- Joins a cabinet's thin stainless wall to the deck that lies on it. The same part also serves lower down as an earthing point.
- The wall is 1.5 mm sheet, polished outside, where nothing may show.
- The deck is 3 mm sheet and rests on the wall's top edge. Its countersunk M4 × 8 screws come down 14 mm inside the wall's inner face.
- There is no access from below once the deck is on.
- Someone may push the wall in with 100 N, 25 mm below the deck, right at one tab.
- As an earthing point it takes an M4 ring terminal.
- The cabinet is wiped down daily.
- 700 a year.

With no access from below, the thread has to be in the tab itself. That sets the thickness: the 8 mm screw has 5 mm left under the deck, and 4.76 mm of plate uses nearly all of it, almost seven turns of M4.

The tab is a plain blank of 24 × 22 mm, laser cut from 304 so that it can be welded to the wall from inside without a second metal that rusts. The 24 mm edge is square and lies against the wall, for a long weld. The two inner corners are rounded to 5 mm, since hands and cables pass them.

A 100 N push 25 mm below puts 2.5 N m on one tab. Across the tapped hole, the tab's own weakest section, that is 33 MPa.

The wall and the weld have less to spare. Just under the tab the push has a lever of 20 mm, which makes 2.0 N m. If only the 24 mm of sheet at the tab took that, its surface would see 225 MPa, a little over the 205 at which 304 yields. It folds only at 2.8 N m, so it holds, but it may keep a slight dent. A fillet with a 1 mm throat along the tab's underside alone would see 500 MPa, too much. The weld must also run up both ends of the 24 mm edge, which brings it down to 150 MPa.

On the polished side even a slight dent would show, so the tab must grow from 24 to 28 mm wide. The sheet then sees 193 MPa, under its yield, and the weld no more than before.

The same thread holds an earth terminal, so one part covers both uses.

The model, in FreeCAD:

```python
"""Deck tab."""

import FreeCAD as App
import Part
from FreeCAD import Vector

TAB_T = 4.76
TAB = (24, 22)
TAB_SCREW_IN = 14

tab = Part.makeBox(TAB[1], TAB[0], TAB_T, Vector(0, -TAB[0] / 2, -TAB_T))
corners = [
    e for e in tab.Edges
    if abs(e.CenterOfMass.x - TAB[1]) < 0.01 and abs(abs(e.CenterOfMass.y) - TAB[0] / 2) < 0.01
]
tab = tab.makeFillet(5, corners)

bore = Part.makeCylinder(4 / 2, TAB_T + 0.4, Vector(TAB_SCREW_IN, 0, -TAB_T - 0.2))
tab = tab.cut(bore)

result = tab
Part.show(result)
```
